At each end of the short link between two grapple jaws sits a bearing housing, 240 a year in all. It turns on an 80 mm pin between two jaw arms 138 mm apart, and takes two pressed-in bushes, 95 mm outside and 56 mm long, with a 5 mm dust seal outside each. Two 25 mm thick, 90 mm high bars, 27 to 52 mm either side of the middle, are welded to it and push with up to 1,030 kN; grease must reach both bushes through an M10 × 1 nipple, clear of the bars, as the joint works in grit.

The housing is a plain ring, turned from S355 so that the bars can be welded right through to it. It is 136 mm wide, which leaves 1 mm to the arm on each side.

The bore is 95 mm, finished after welding, because the bushes need a true press seat. Each bush is set 6 mm deep to make room for its seal. That leaves 136 − 12 − 112 = 12 mm between the bushes as a grease chamber. The nipple's hole opens into it, halfway along, and so feeds both sides.

The outside is 125 mm. The 15 mm wall is backed by the bars where they push, and the ring stands 17.5 mm above and below them. The nipple sits on that free crown, square to the link, on a 16 mm spot face that gives it a flat seat.

Chamfers of 1 mm at the mouths lead in bushes and seals.

The part in build123d (millimetres):

```python
"""Link eye. Z is the pin's axis, from one end face at z = 0, so the middle lies at z = 68; the nipple points to +X, and the link runs along Y."""

import math
from collections import namedtuple
from build123d import *

BELOW = (Align.CENTER, Align.CENTER, Align.MAX)


def outline(*steps):
    """A face through points; a pair of points is an arc through the first to the second."""
    with BuildSketch() as shape:
        with BuildLine():
            here = steps[0]
            for step in (*steps[1:], steps[0]):
                arc = isinstance(step[0], tuple)
                end = step[1] if arc else step
                if arc:
                    ThreePointArc(here, *step)
                elif math.dist(here, end) > 1e-6:
                    Line(here, end)
                here = end
        make_face()
    face = shape.face()
    return face if face.normal_at().Z > 0 else -face


def half_section(points):
    """The (radius, z) section of a turned piece."""
    return Plane.XZ * outline(*points)


def ring_section(inside, outside, length, edge=0):
    """Section of a ring, with chamfers at both mouths of its bore."""
    r, rim = inside / 2, outside / 2
    return half_section([(r + edge, 0), (rim, 0), (rim, length), (r + edge, length), (r, length - edge), (r, edge)])


Thread = namedtuple("Thread", "d pitch drill")
M10_FINE = Thread(10, 1, 9)
NIPPLE_DEPTH, NIPPLE_SPOT_D, NIPPLE_SPOT = 8, 16, 1  # DIN 71412 nipples, M10 x 1
SEAT_D = 95
LEAD_IN = 1
BOSS_D = 125
ARM_Y = 69
LINK_EYE_W = 2 * ARM_Y - 2


def at(origin, z=(0, 0, 1), x=None):
    return Location(Plane(origin=origin, x_dir=x, z_dir=z))


def drill(diameter, depth, pointed=False):
    Cylinder(diameter / 2, depth, align=BELOW, mode=Mode.SUBTRACT)
    if pointed:
        with Locations((0, 0, -depth)):
            Cone(0, diameter / 2, 0.3 * diameter, align=BELOW, mode=Mode.SUBTRACT)


def nipple_seat(wall):
    """Spot face, thread and grease way, from a round skin."""
    drill(NIPPLE_SPOT_D, NIPPLE_SPOT)
    drill(M10_FINE.d, NIPPLE_SPOT + NIPPLE_DEPTH)
    drill(M10_FINE.drill, wall)


with BuildPart() as eye:
    revolve(ring_section(SEAT_D, BOSS_D, LINK_EYE_W, LEAD_IN), Axis.Z)
    with Locations(at((BOSS_D / 2, 0, LINK_EYE_W / 2), (1, 0, 0))):
        nipple_seat(BOSS_D / 2)

result = eye.part
```
